A small gearmotor sets a mower's cutting height through a pinion and this gear, which turns a lead screw. Heights count from the shoulder on the screw where its flat begins.

- Screw end: 5 mm journal, with a flat 2 mm from its axis from height 0 upward. A groove for a retaining clip, 9 mm across, starts at 7.2 mm.
- Pinion: nylon 6, 20 teeth, module 1, 20° pressure angle, from height 0 to 7, on a parallel axis 30 mm away.
- The screw turns at half the pinion's speed, 95 rpm.
- The pinion is only pressed on its D-shaped shaft and must not creep upward off it.
- Torque on the screw reaches 0.3 N m when the lift jams.
- A dry, closed housing; no greasing in service.
- 10,000 a year.

Half speed at 30 mm centres and module 1 gives 40 teeth. I mould the gear in acetal, which runs dry against nylon and needs no cutting afterwards.

The teeth are hardly loaded: 0.3 N m at a 20 mm radius is 15 N. The flat in the bore is the weak place. It is 3 mm wide and 7 mm long, and one half of it presses, so the peak is about 300/5.25 = 57 MPa. Acetal bears that in compression. The hub therefore keeps its full 7 mm of length, which also leaves 0.2 mm of play under the clip.

Between hub and rim a 2.5 mm web saves material and keeps the wall even, so the rim stays round as it cools. Above the teeth, from 7.4 mm up, a brim 42.6 mm across reaches over the pinion with 0.4 mm of air and stops it from climbing off its shaft.

The model, in CadQuery:

```python
"""Lift gear."""

import math
import cadquery as cq

THIN = 2.5
JOURNAL = 5
MODULE = 1
GEAR_TEETH = 40
GEAR_W = 7


def tan(degrees):
    return math.tan(math.radians(degrees))


def polar(r, degrees):
    return r * math.cos(math.radians(degrees)), r * math.sin(math.radians(degrees))


def turned(*profile):
    """A solid of revolution about z through (radius, height)."""
    return cq.Workplane("XZ").polyline(profile).close().revolve(360, (0, 0), (0, 1))


def peg(d, z0, z1, draft=0.6):
    """A round boss or core pin, d across at z0, that narrows toward z1."""
    return turned((0, z0), (d / 2, z0), (d / 2 - abs(z1 - z0) * tan(draft), z1), (0, z1))


def gear_outline(teeth, backlash=0.15):
    """Involute teeth of 20 degrees, one of them on +x."""
    pitch = MODULE * teeth / 2
    base, tip, root = pitch * math.cos(math.radians(20)), pitch + MODULE, pitch - 1.25 * MODULE
    involute = lambda r: math.tan(math.acos(min(base / r, 1))) - math.acos(min(base / r, 1))
    half = lambda r: math.degrees((math.pi * MODULE / 2 - backlash) / (2 * pitch) + involute(pitch) - involute(r))
    radii = [root + (tip - root) * k / 5 for k in range(6)]
    outline = cq.Workplane("XY").moveTo(*polar(root, -half(root)))
    for k in range(teeth):
        turn = 360 * k / teeth
        rising = [polar(r, turn - half(r)) for r in radii]
        falling = [polar(r, turn + half(r)) for r in reversed(radii)]
        if k > 0:
            outline = outline.lineTo(*rising[0])
        outline = (
            outline.spline(rising[1:], includeCurrent=True)
            .lineTo(*falling[0])
            .spline(falling[1:], includeCurrent=True)
        )
    return outline.close()


def d_shaft(d, flat, z0, z1):
    r = d / 2
    y = math.sqrt(r**2 - flat**2)
    return (
        cq.Workplane("XY", origin=(0, 0, z0))
        .moveTo(flat, -y)
        .lineTo(flat, y)
        .threePointArc((-r, 0), (flat, -y))
        .close()
        .extrude(z1 - z0)
    )


GEAR_BRIM = GEAR_W + 0.4


def gear_hollows(shaft, hub, rim):
    """The bore with its flat, and the room between hub and rim."""
    room = turned((0, GEAR_W), (hub, GEAR_W), (hub + 0.1, THIN), (rim - 0.1, THIN), (rim + 0.05, GEAR_W + 3), (0, GEAR_W + 3))
    return room, d_shaft(shaft, shaft / 2 - 0.5, -1, GEAR_W + 1)


def make_lift_gear():
    tip = MODULE * (GEAR_TEETH / 2 + 1)
    room, bore = gear_hollows(JOURNAL + 0.12, 4.8, 16.2)
    return (
        gear_outline(GEAR_TEETH)
        .extrude(GEAR_BRIM)
        .union(peg(2 * tip + 0.6, GEAR_BRIM, GEAR_BRIM + 1.5))  # the brim keeps the pinion on its shaft
        .cut(room)
        .cut(bore)
        .edges("%CIRCLE")
        .filter(lambda e: abs(e.Center().z - THIN) < 0.01)
        .fillet(THIN / 2)
    )


result = make_lift_gear()
```
